- Carries a camera pod from one side: it links the gimbal's roll motor, behind the pod, to the tilt motor on its left.
- Datum: the crossing of the two axes; x aft along the roll axis, y right along the tilt axis, z up.
- The roll motor's rotor face is at x = 93 and looks forward. It has four M2 threads on a 16 mm circle, at 45 degrees to the vertical.
- The tilt motor stands on a disc, 35 across, whose back lies at y = -48. Two M3 screws come out of it at x = ±9.
- The pod turns about the tilt axis within a radius of 82 at y = 0, 67 at y = -22 and 43 at y = -35.
- Load: 0.35 kg near the datum, doubled in a hard landing. Sag at rest under 0.5 mm.
- The axes must stay square to each other.
- 30 a year.

Strength is easy here: 7 N at 90 mm twists the 5 x 13 bar behind the pod, and 630 N mm over 84 mm³ is 7.5 MPa. Sag decides the section, and most of it is twist, because the pod hangs beside the bar. I estimate 0.2 mm, to be measured.

The yoke is cut flat by laser from 5 mm sheet and bent twice, by 35 and 55 degrees. This cuts the corner behind the pod and still clears its sweep. The inside radius is 12, and 5052-H32 takes that without cracking.

A bar 13 high can't hold the roll motor's screws, which lie 5.7 above and below the axis, so that end widens to a round hub of 26 with four 2.4 mm holes. Its inner face is at x = 88, 6 clear of the pod's sweep.

The side bar runs forward to x = -15 and has two M3 threads for the disc. All holes are made after bending, in one jig, so bending errors don't shift them. They can still tilt the axes, because the roll motor and the disc seat on the yoke's faces: a degree too much in the bends puts the axes a degree out of square. So before drilling, the side bar is checked against the hub's face with a square, and the bends are corrected until its straight 78 mm is true within 0.3, which is 0.2 degrees.

The model, in build123d:

```python
"""Yoke. A bar with two bends. Its origin is where the roll and tilt axes cross."""

import math
from build123d import *

M2_CLEAR = 2.4
POD_OFFSET = 13
GIMBAL_H = 21
GIMBAL_PCD = 16
ROLL_FACE, TILT_FACE = 93, -36
MOUNT_T = 6
SPOT_FACE = (5.2, 2)
ROTOR_PAD = 5
TILT_MOUNT_T, YOKE_SCREWS = MOUNT_T - SPOT_FACE[1], [(9, 0), (-9, 0)]
YOKE_T, YOKE_H, YOKE_HUB, YOKE_KNEE, YOKE_ANGLE, YOKE_BEND_R, YOKE_END, YOKE_END_R = ROTOR_PAD, 13, 26, 22, 35, 12, -15, 5  # gives 0.2 under the pod
YOKE_Y = POD_OFFSET + TILT_FACE - GIMBAL_H - TILT_MOUNT_T - YOKE_T / 2


def polar(radius, angle):
    return radius * math.cos(math.radians(angle)), radius * math.sin(math.radians(angle))


def diagonal_holes(circle):
    return [polar(circle / 2, angle) for angle in (45, 135, 225, 315)]


def along(start, way):
    """The place whose z axis leaves start that way."""
    return Plane(start, z_dir=way).location


def strip(start, steps, thickness):
    """The side view of a bent strip. From the place start its middle runs along x, by steps of (straight, turn to the left, radius)."""
    def beside(place, side):
        return (place * Pos(0, side * thickness / 2)).position

    with BuildSketch() as view:
        with BuildLine():
            here = start
            for straight, turn, radius in steps:
                bend, pivot = here * Pos(straight, 0), Pos(0, math.copysign(radius, turn))
                arc = [bend * pivot * Rot(0, 0, angle) * pivot.inverse() for angle in (0, turn / 2, turn)]
                for side in (1, -1):
                    if straight:
                        Line(beside(here, side), beside(bend, side))
                    if turn:
                        ThreePointArc(*[beside(place, side) for place in arc])
                here = arc[-1]
            for end in (start, here):
                Line(beside(end, 1), beside(end, -1))
        make_face()
    return view.sketch


ROLL_PAD = Plane((ROLL_FACE - YOKE_T, 0, 0), x_dir=(0, -1, 0), z_dir=(1, 0, 0))
YOKE_X, YOKE_MID_R = ROLL_FACE - YOKE_T / 2, YOKE_BEND_R + YOKE_T / 2
YOKE_SLANT = (-YOKE_Y - YOKE_KNEE) / math.cos(math.radians(YOKE_ANGLE))
_first, _second = (YOKE_MID_R * math.tan(math.radians(angle) / 2) for angle in (YOKE_ANGLE, 90 - YOKE_ANGLE))
YOKE_STEPS = [(YOKE_KNEE - _first, -YOKE_ANGLE, YOKE_MID_R), (YOKE_SLANT - _first - _second, YOKE_ANGLE - 90, YOKE_MID_R),
              (YOKE_X - YOKE_SLANT * math.sin(math.radians(YOKE_ANGLE)) - _second - YOKE_END, 0, 0)]
YOKE_THREADS = [along((x, YOKE_Y + YOKE_T / 2, z), (0, 1, 0)) for x, z in YOKE_SCREWS]


def yoke_hub(length):
    """The round end that the roll rotor carries, with that much of the bar."""
    with BuildSketch() as hub:
        Circle(YOKE_HUB / 2)
        Rectangle(length, YOKE_H, align=(Align.MIN, Align.CENTER))
        fillet(hub.vertices().filter_by(lambda v: 0 < v.X < YOKE_HUB / 2), YOKE_T / 2)
    return hub.sketch


with BuildPart() as yoke:
    extrude(strip(Pos(YOKE_X, 0) * Rot(0, 0, -90), YOKE_STEPS, YOKE_T), YOKE_H / 2, both=True)
    fillet(yoke.edges().filter_by(Axis.Y).group_by(Axis.X)[0], YOKE_END_R)
    extrude(ROLL_PAD * yoke_hub(YOKE_STEPS[0][0] - 1), YOKE_T, dir=(1, 0, 0))
    with Locations(ROLL_PAD), Locations(*diagonal_holes(GIMBAL_PCD)):
        Hole(M2_CLEAR / 2, depth=YOKE_T)
    with Locations(*YOKE_THREADS):
        Hole(1.5, depth=YOKE_T)

result = yoke.part
```
